Design the body of an air-driven three-jaw gripper, 600 a year, for 5 to 90 °C; heights run from the jaws' finger face. Jaws at 90, 210 and 330°, 10 mm wide and 12.8 deep, slide 4 mm on three ribs a side (heights 4, 7, 10; 14.76 over tips; 16° flanks; 26 mm engaged) under 25 N m; an 18 mm stem with 6 mm arms, reaching radius 18.4 and height 15.6, carries a piston for a 45 mm bore at 8 bar, stopped at 19.5. At 35 a 65 mm cover seals on a 46 x 1 O-ring; on a 56 mm circle lie six M3 screws (75, 105, 195, 225, 315 and 345°), two 3 mm dowels (90 and 210°), the adapter's two 4 mm pins (0 and 180°) and, at 30, 150 and 270°, M5 or M6 mounting screws. Add M5 air ports at 255 and 285° (each also led to a direct port in the cover, at the same angle on that circle, through a 4.5 x 1 O-ring), a purge port, 4 mm switches at 47 and 133°, a 31 mm top plate, 5.5 mm pusher holes on a 38 mm circle and a label.

Guides, cylinder and stem bore must stay true to each other, so one piece holds them all. It is 7075-T6 bar, turned and milled, then hard anodised and honed. A broach has no way out past the stem bore, so a form mill, 14.8 over its teeth, cuts each guide from the rim inward. It stops with its axis 5 mm from the centre, where it reaches 8.9 mm and stays inside the bore's 9 mm radius.

The guides are 10.2 wide and 14.8 over the groove roots. The ribs overlap by 2.28 mm, so tipping gives 6 x 25,000 / (26² x 13.7) = 16 MPa. Pockets 7 wide run to height 15.9 and clear the arms by 0.3. The dividing wall ends at 18, and a boss on it reaches 19.5 to stop the piston and lengthen the stem's bore.

Outside, a 76 mm guide section steps down to a 65 mm barrel. Scallops 10 wide sink the M5 heads to height 11. Each 5.1 hole passes M5 and opens into an M6 thread at the base. Only 1 mm remains between that thread and the cover's seal groove, which is why the bore cannot grow.

CAD program (CadQuery, mm):

```python
"""Housing."""

import cadquery as cq
from math import cos, hypot, radians, sin, tan

JAW_ANGLES = (90, 210, 330)
SIDE_ANGLES = (270, 30, 150)  # the flats between the jaws; the first carries the ports
EDGE = 0.2  # broken edges and the mouths of holes
LEAD = 0.3  # lead-in of fits
SEAL_LEAD_W, SEAL_LEAD_L = 0.4, 1.5  # 15 degree cones that ease the sliding seals in
BORE_D = 45
BODY_D, BARREL_D = 76, 65
FACE_Z, STEP_Z, SHOULDER_Z, JOINT_Z = 1, 11, 22, 35
RIM_CHAMFER, STEP_CHAMFER = 0.5, 0.4
FLAT_R, WALL_R, SIDE_BLEND = 32.5, 28.5, 2
BEVEL_H, BEVEL_ANGLE = 3.5, 30
SCALLOP_D, SCALLOP_BLEND = 10, 0.5
BOLT_R, BOLT_HOLE_D = 28, 5.1  # passes an M5 screw from the scallop
BOLT_THREAD, BOLT_THREAD_L = 6, 10  # M6 from the base
PUSHER_R, PUSHER_D = 19, 5.5
PUSHER_L = 13
WINDOW_W, WINDOW_L, WINDOW_Z = 2.5, 5.8, 5
RECESS_D, RECESS_Z = 31.5, 2
LABEL_AT, LABEL_POCKET_L, LABEL_POCKET_W, LABEL_POCKET_H = (-13.5, -22.2), 20.4, 6, 0.4
GUIDE_W, GUIDE_ROOT_W, GUIDE_FLOOR_Z = 10.2, 14.8, 13
RIB_Z, RIB_PITCH, RIBS = 4, 3, 3
RIB_LEVELS = [RIB_Z + k * RIB_PITCH for k in range(RIBS)]
GROOVE_ROOT_H, FLANK_ANGLE = 0.7, 16
GUIDE_START = 5  # the grooves run out in the wedge's bore
STEM_BORE_D = 18  # one bore from the top plate to the cylinder; it guides the wedge's hub and stem
ARM_POCKET_W, ARM_POCKET_END, ARM_POCKET_CORNER, ARM_POCKET_Z = 7, 20.5, 3, 15.9
CEILING_Z, BOSS_Z, BOSS_D = 18, 19.5, 24  # dividing wall and its boss
STEM_GROOVE_D, STEM_GROOVE_Z = 20.6, 16.7
SLIDING_GROOVE_W = 1.85  # for a cord of 1.5
COVER_GLAND_D, FACE_GLAND_H = 48, 0.75
BORE_MOUTH_D, BORE_MOUTH_Z = BORE_D + 2 * SEAL_LEAD_W, 31  # the piston seal passes port A's drilling unsqueezed
PORT_SPREAD, PORT_Z = 15, 29.5
PORT_A, PORT_B = SIDE_ANGLES[0] + PORT_SPREAD, SIDE_ANGLES[0] - PORT_SPREAD  # A opens, B closes
SPOT_D, SPOT_R = 9, 31.9
PORT_THREAD, PORT_CORE_D, PORT_THREAD_L, PORT_DRILL_L = 5, 4.2, 4.8, 6.1  # ISO 16030 M5 port for studs 4 long
AIR_D, AIR_R, AIR_SLANT = 2, 27, 30  # drillings
AIR_FLOOR_Z = {PORT_A: PORT_Z, PORT_B: 15}  # where each axial drilling ends
AIR_MOUTH_Z = {PORT_A: 32.5, PORT_B: 18.5}  # where each slanted drilling enters the bore
AIR_SLANT_L = {PORT_A: 4, PORT_B: 4.5}
TRANSFER_GLAND_D = 6.4
PURGE_OFFSET = -12
PURGE_Z = 15
PURGE_L = 22.5
PURGE_THREAD_L, PURGE_DRILL_L = 6.6, 8
SWITCH_SPREAD = 17  # from the middle of each rear flat, toward jaw 1
SWITCH_ANGLES = (SIDE_ANGLES[1] + SWITCH_SPREAD, SIDE_ANGLES[2] - SWITCH_SPREAD)
SWITCH_R, SWITCH_D, SWITCH_NECK = 30, 4.2, 3
PIN_ANGLES = (0, 180)
PIN_CLEAR_D = 4.2
PIN_CLEAR_L = 4
DOWEL_ANGLES = JAW_ANGLES[:2]
DOWEL_D = 3
DOWEL_IN = 4.5
DOWEL_DRILL_L = 6
DOWEL_FIT = 0.02  # tight in the housing and free in the cover
SCREW_ANGLES = [side + turn for side in SIDE_ANGLES for turn in (-45, 45)]
SCREW_D = 3
SCREW_CORE_D, SCREW_THREAD_L, SCREW_DRILL_L = 2.5, 7.2, 8.5
PLATE_SCREW_R = 12
PLATE_SCREW_D = 2.5
PLATE_CORE_D, PLATE_THREAD_L, PLATE_DRILL_L = 2.05, 5.4, 6.5
DRILL_POINT = tan(radians(20))  # height of a 140 degree point for each mm of radius


def polar(radius, angle, z=0):
    return (radius * cos(radians(angle)), radius * sin(radians(angle)), z)


def inward(radius, angle, z, offset=0):
    """A plane on the outside of the housing whose normal points in, square to the main axis."""
    at = cq.Vector(polar(radius, angle, z)) + cq.Vector(polar(offset, angle + 90))
    return cq.Plane(at, xDir=(0, 0, 1), normal=polar(-1, angle))


def from_face(radius, angle, z=FACE_Z):
    """A plane whose normal points from the jaws toward the base."""
    return cq.Plane(polar(radius, angle, z), xDir=(1, 0, 0), normal=(0, 0, 1))


def from_base(radius, angle, z=JOINT_Z):
    """A plane whose normal points from the base toward the jaws."""
    return cq.Plane(polar(radius, angle, z), xDir=(-1, 0, 0), normal=(0, 0, -1))


def air_mouth(port):
    """A plane just inside the bore's wall whose normal runs along the port's slanted drilling."""
    along = cq.Vector(polar(cos(radians(AIR_SLANT)), port, -sin(radians(AIR_SLANT))))
    at = cq.Vector(polar(BORE_D / 2, port, AIR_MOUTH_Z[port])) - along * AIR_D
    return cq.Plane(at, xDir=polar(1, port + 90), normal=along)


def turned(profile):
    """A solid of revolution about z from (radius, z) corners."""
    return cq.Workplane("XZ").polyline(profile).close().revolve(360, (0, 0, 0), (0, 1, 0))


def hole(plane, *steps, mouth=0.0, point=True):
    """The room of a hole along the plane's normal: (diameter, depth) steps, a chamfered mouth and the drill's point."""
    first = steps[0][0] / 2
    profile, top = [(0, 0), (first + mouth, 0)] if mouth else [(0, 0)], mouth
    for diameter, depth in steps:
        profile += [(diameter / 2, top), (diameter / 2, depth)]
        top = depth
    room = turned(profile + [(0, top + point * steps[-1][0] / 2 * DRILL_POINT)])
    return cq.Workplane(obj=room.val().moved(cq.Location(plane)))


def mirrored(half):
    """A whole outline from its half on the positive side."""
    return half + [(-across, z) for across, z in reversed(half)]


def ribs(root_w, tip_w, play):
    """One side of the multi-tooth section as (across, z) corners."""
    def half_height(width):
        return GROOVE_ROOT_H / 2 - play + (GUIDE_ROOT_W - width) / 2 * tan(radians(FLANK_ANGLE))
    corners = ((root_w, -1), (tip_w, -1), (tip_w, 1), (root_w, 1))
    return [(width / 2, z + side * half_height(width)) for z in RIB_LEVELS for width, side in corners]


body_r, barrel_r, bore_r, stem_r = BODY_D / 2, BARREL_D / 2, BORE_D / 2, STEM_BORE_D / 2
gland_z = JOINT_Z - FACE_GLAND_H

# Turned body: guide section, barrel, cylinder bore, dividing wall and the wedge's bore
housing = turned([
    (stem_r + LEAD, RECESS_Z), (RECESS_D / 2, RECESS_Z), (RECESS_D / 2, FACE_Z + EDGE), (RECESS_D / 2 + EDGE, FACE_Z),
    (body_r - RIM_CHAMFER, FACE_Z), (body_r, FACE_Z + RIM_CHAMFER), (body_r, SHOULDER_Z - EDGE), (body_r - EDGE, SHOULDER_Z),
    (barrel_r, SHOULDER_Z), (barrel_r, JOINT_Z - EDGE), (barrel_r - EDGE, JOINT_Z),
    (COVER_GLAND_D / 2, JOINT_Z), (COVER_GLAND_D / 2, gland_z), (BORE_MOUTH_D / 2, gland_z), (BORE_MOUTH_D / 2, BORE_MOUTH_Z),
    (bore_r, BORE_MOUTH_Z - SEAL_LEAD_L), (bore_r, CEILING_Z), (BOSS_D / 2 + BOSS_Z - CEILING_Z, CEILING_Z), (BOSS_D / 2, BOSS_Z),
    (stem_r + EDGE, BOSS_Z), (stem_r, BOSS_Z - EDGE),
    (stem_r, STEM_GROOVE_Z + SLIDING_GROOVE_W), (STEM_GROOVE_D / 2, STEM_GROOVE_Z + SLIDING_GROOVE_W),
    (STEM_GROOVE_D / 2, STEM_GROOVE_Z), (stem_r, STEM_GROOVE_Z), (stem_r, RECESS_Z + LEAD)])

# Three sides: flat, step, wall and bevel
for angle in SIDE_ANGLES:
    side = (
        cq.Workplane(cq.Plane((0, 0, 0), xDir=polar(1, angle), normal=polar(1, angle - 90)))
        .polyline([(WALL_R - BEVEL_H * tan(radians(BEVEL_ANGLE)), FACE_Z), (WALL_R, FACE_Z + BEVEL_H), (WALL_R, STEP_Z),
                   (FLAT_R - STEP_CHAMFER, STEP_Z), (FLAT_R, STEP_Z + STEP_CHAMFER), (FLAT_R, SHOULDER_Z),
                   (body_r + 1, SHOULDER_Z), (body_r + 1, FACE_Z)])
        .close()
        .extrude(body_r, both=True)
    )
    housing = housing.cut(side)
housing = (
    housing.edges("|Z")
    .filter(lambda edge: STEP_Z < edge.Center().z < SHOULDER_Z and hypot(edge.Center().x, edge.Center().y) > FLAT_R + 1)
    .fillet(SIDE_BLEND)
)
# Blends at the ends of the walls
walls = cq.Workplane("XY", origin=(0, 0, FACE_Z)).circle(body_r).extrude(STEP_Z - FACE_Z)
for angle in SIDE_ANGLES:
    walls = walls.cut(
        cq.Workplane("XY").box(BODY_D, BODY_D, JOINT_Z)
        .translate((WALL_R + BODY_D / 2, 0, 0))
        .rotate((0, 0, 0), (0, 0, 1), angle)
    )
walls = walls.edges("|Z").fillet(SIDE_BLEND)
housing = housing.cut(
    cq.Workplane("XY", origin=(0, 0, FACE_Z)).circle(body_r + 1).extrude(STEP_Z - FACE_Z).cut(walls)
)

# Scallops, mounting holes, pusher holes with their windows, and the top plate's threads
for angle in SIDE_ANGLES:
    housing = housing.cut(hole(from_face(BOLT_R, angle), (SCALLOP_D, STEP_Z - FACE_Z), mouth=EDGE, point=False))
    scallop = cq.Plane(polar(BOLT_R, angle, FACE_Z), xDir=polar(1, angle), normal=(0, 0, 1))
    blend_y = SCALLOP_D / 2 + SCALLOP_BLEND
    housing = housing.cut(
        cq.Workplane(scallop)
        .center(SCALLOP_D / 4, 0)
        .rect(SCALLOP_D / 2, 2 * blend_y)
        .extrude(STEP_Z - FACE_Z)
        .cut(cq.Workplane(scallop).pushPoints([(0, -blend_y), (0, blend_y)]).circle(SCALLOP_BLEND).extrude(STEP_Z - FACE_Z))
    )
    housing = housing.cut(hole(from_face(BOLT_R, angle, STEP_Z), (BOLT_HOLE_D, JOINT_Z - STEP_Z), mouth=EDGE, point=False))
    housing = housing.cut(hole(from_base(BOLT_R, angle), (BOLT_THREAD, BOLT_THREAD_L), point=False))
    housing = housing.cut(hole(from_face(PUSHER_R, angle), (PUSHER_D, PUSHER_L), mouth=EDGE))
    housing = housing.cut(
        cq.Workplane(inward(BOLT_R, angle, WINDOW_Z)).slot2D(WINDOW_L, WINDOW_W).extrude(BOLT_R - PUSHER_R)
    )
    housing = housing.cut(
        hole(from_face(PLATE_SCREW_R, angle, RECESS_Z), (PLATE_SCREW_D, PLATE_THREAD_L), (PLATE_CORE_D, PLATE_DRILL_L))
    )

# Multi-tooth guides, and pockets in their floors for the wedge's arms
for angle in JAW_ANGLES:
    housing = housing.cut(
        cq.Workplane(cq.Plane(polar(GUIDE_START, angle), xDir=polar(1, angle + 90), normal=polar(1, angle)))
        .polyline(mirrored([(GUIDE_W / 2 + LEAD, FACE_Z), (GUIDE_W / 2, FACE_Z + LEAD),
                            *ribs(GUIDE_W, GUIDE_ROOT_W, 0), (GUIDE_W / 2, GUIDE_FLOOR_Z)]))
        .close()
        .extrude(body_r)
    )
    housing = housing.cut(
        cq.Workplane(cq.Plane(polar(ARM_POCKET_END / 2, angle, GUIDE_FLOOR_Z), xDir=polar(1, angle), normal=(0, 0, 1)))
        .rect(ARM_POCKET_END, ARM_POCKET_W)
        .extrude(ARM_POCKET_Z - GUIDE_FLOOR_Z)
        .edges("|Z")
        .fillet(ARM_POCKET_CORNER)
    )

# Label pocket
label_x, label_y = LABEL_AT
housing = housing.cut(
    cq.Workplane("XY", origin=(label_x, label_y, FACE_Z)).slot2D(LABEL_POCKET_L, LABEL_POCKET_W).extrude(LABEL_POCKET_H)
)
reach_x, reach_y = LABEL_POCKET_L / 2 + EDGE, LABEL_POCKET_W / 2 + EDGE
housing = housing.edges(
    cq.selectors.BoxSelector(
        (label_x - reach_x, label_y - reach_y, FACE_Z - EDGE),
        (label_x + reach_x, label_y + reach_y, FACE_Z + EDGE),
        boundingbox=True,
    )
).chamfer(EDGE)

# Air: side port, axial drilling to the direct port, slanted drilling to the chamber
for port in (PORT_A, PORT_B):
    housing = housing.cut(
        hole(inward(SPOT_R + 1, port, PORT_Z), (SPOT_D, 1), (PORT_THREAD, 1 + PORT_THREAD_L), (PORT_CORE_D, 1 + PORT_DRILL_L))
    )
    housing = housing.cut(hole(from_base(BOLT_R, port), (TRANSFER_GLAND_D, FACE_GLAND_H), point=False))
    housing = housing.cut(hole(from_base(AIR_R, port), (AIR_D, JOINT_Z - AIR_FLOOR_Z[port])))
    housing = housing.cut(hole(air_mouth(port), (AIR_D, AIR_D + AIR_SLANT_L[port])))
purge = inward(FLAT_R, SIDE_ANGLES[1], PURGE_Z, PURGE_OFFSET)
housing = housing.cut(hole(purge, (PORT_THREAD, PURGE_THREAD_L), (PORT_CORE_D, PURGE_DRILL_L)))
housing = housing.cut(hole(purge, (AIR_D, PURGE_L)))

# Cover joint: screws, dowels and room for the adapter's pins
for angle in SCREW_ANGLES:
    housing = housing.cut(hole(from_base(BOLT_R, angle), (SCREW_D, SCREW_THREAD_L), (SCREW_CORE_D, SCREW_DRILL_L)))
for angle in DOWEL_ANGLES:
    housing = housing.cut(
        hole(from_base(BOLT_R, angle), (DOWEL_D - DOWEL_FIT, DOWEL_IN + 0.5), (DOWEL_D - 0.2, DOWEL_DRILL_L), mouth=LEAD)
    )
for angle in PIN_ANGLES:
    housing = housing.cut(hole(from_base(BOLT_R, angle), (PIN_CLEAR_D, PIN_CLEAR_L)))

# C-slots
for angle in SWITCH_ANGLES:
    housing = housing.cut(hole(from_base(SWITCH_R, angle), (SWITCH_D, JOINT_Z - FACE_Z)))
    housing = housing.cut(
        cq.Workplane("XY")
        .box(body_r - SWITCH_R, SWITCH_NECK, JOINT_Z - STEP_Z, centered=(False, True, False))
        .translate((SWITCH_R, 0, STEP_Z))
        .rotate((0, 0, 0), (0, 0, 1), angle)
    )

result = housing
```
